Needed, 1,500 a year: the guide for the sliding electrode of a vacuum capacitor. Datum: the outer face of a copper cap, z = 0, positive into the capacitor.

- The cap's floor is 0.8 mm thick with a 21 mm hole; a bellows of 21 mm bore stands on it and needs centring. Air must pass in and out of the bellows.
- A flange with a 26.1 mm bore surrounds z = -2 to 0.
- A housing slides on from outside: bore 26 mm from z = -2.5 to a step at -9, then 20.5 mm to -16.1. Two opposite M3 screws hold it at z = -5.5.
- A 14.96 mm stem slides 11.43 mm. Its electrodes end at z = 42.6 and may shift 0.1 mm sideways.
- Screw heads on the stem, 17 mm across, reach z = 4.
- A nut's tongue, 20 × 9.96 × 2 mm, must not turn. Stop its inner face at z = -1, against 1 kN; it travels outward from there.
- At full travel a 20.9 mm ring comes down to z = 28.9.

The stem needs a long, close guide, and the tongue needs a keyway with a firm end. Phosphor bronze runs well against a greased stem and can be brazed to the copper cap. I turn the tube, mill the slot and hone the bore.

The 15 mm bore runs from z = 5.5 to 28, which is 1.5 diameters. With 0.04 mm play the electrode ends shift about 0.05 mm. Below that a 17.8 mm counterbore clears the screw heads.

A 10 mm slot runs from the open end to z = -1. Its floor lies in the thick 25.96 mm spigot, where the tongue bears on about 23 mm²: 1 kN gives 43 MPa. The same spigot fills the flange and the housing, and holds the M3 threads at right angles to the slot.

A 20.9 mm cuff, 2.5 mm high, centres cap and bellows. Above it the tube is 20 mm across, and a 1.5 mm hole lets the bellows breathe.

CAD program (FreeCAD, mm):

```python
"""Bearing tube. Guides the stem. Its slot keys the nut head, and the slot's floor holds the air load at full overlap, with or without the drive."""

import FreeCAD as App
import Part
from FreeCAD import Vector

CAP_AT = 3
NUT_AT = 0
PLAY = 0.04
BRAZE_PLAY = 0.1
EDGE = 0.3
FOOT_D = 29
SIDE_AT = -2.5
TUBE_D, TUBE_H, SPIGOT_D, SPIGOT_H = 20, 28, 26, 9  # bearing tube
FORK_D, FORK_H, SLOT_W, COUNTERBORE_D, GUIDE_AT = 20.3, 15, 10, 17.8, 5.5  # its slotted end
BELLOWS_BORE = 21
BREATHER_D = 1.5
CUFF_H = 2.5
STEM_D = 15
TONGUE_H = 2
SCREW_N = 2
M3 = (3, 6, 5.6, 2.4, 1.2)
CUFF_D = BELLOWS_BORE - BRAZE_PLAY
SLOT_H = FORK_H + NUT_AT + TONGUE_H - CAP_AT
TUBE_BREATHER = (CUFF_H + GUIDE_AT) / 2


def barrel(d, z0, z1):
    return Part.makeCylinder(d / 2, z1 - z0, Vector(0, 0, z0))


def rims(part, *places):
    """The circular edges at these (diameter, z)."""
    return [e for e in part.Edges if isinstance(e.Curve, Part.Circle) for d, z in places
            if abs(2 * e.Curve.Radius - d) < 0.1 and abs(e.Curve.Center.z - z) < 0.01]


def radial(d, z, start=0, count=SCREW_N):
    """Places round a diameter, each with its z pointing outward."""
    outward = App.Placement(Vector(d / 2, 0, z), App.Rotation(Vector(0, 1, 0), 90))
    return [App.Placement(Vector(), App.Rotation(Vector(0, 0, 1), start + 360 * k / count)) * outward
            for k in range(count)]


def hole(place, r, depth):
    return Part.makeCylinder(r, depth, Vector(0, 0, -depth)).transformed(place.toMatrix())


p = barrel(FORK_D, -FORK_H, -SPIGOT_H).multiFuse([
    barrel(SPIGOT_D - PLAY, -SPIGOT_H, 0),
    barrel(CUFF_D, 0, CUFF_H),
    barrel(TUBE_D, CUFF_H, TUBE_H),
]).removeSplitter()
p = p.cut(barrel(STEM_D, -FORK_H, TUBE_H))
p = p.cut(barrel(COUNTERBORE_D, -FORK_H, GUIDE_AT))
p = p.makeChamfer(EDGE, rims(p, (FORK_D, -FORK_H), (SPIGOT_D, -SPIGOT_H), (TUBE_D, TUBE_H), (STEM_D, TUBE_H)))
p = p.cut(Part.makeBox(FOOT_D, SLOT_W, SLOT_H, Vector(-FOOT_D / 2, -SLOT_W / 2, -FORK_H)))
for place in radial(SPIGOT_D, SIDE_AT - CAP_AT, 90):
    p = p.cut(hole(place, M3[0] / 2, SPIGOT_D / 2))
for place in radial(TUBE_D, TUBE_BREATHER, 90, 1):  # lets air in and out of the bellows
    p = p.cut(hole(place, BREATHER_D / 2, TUBE_D / 2))

result = p
Part.show(result)
```
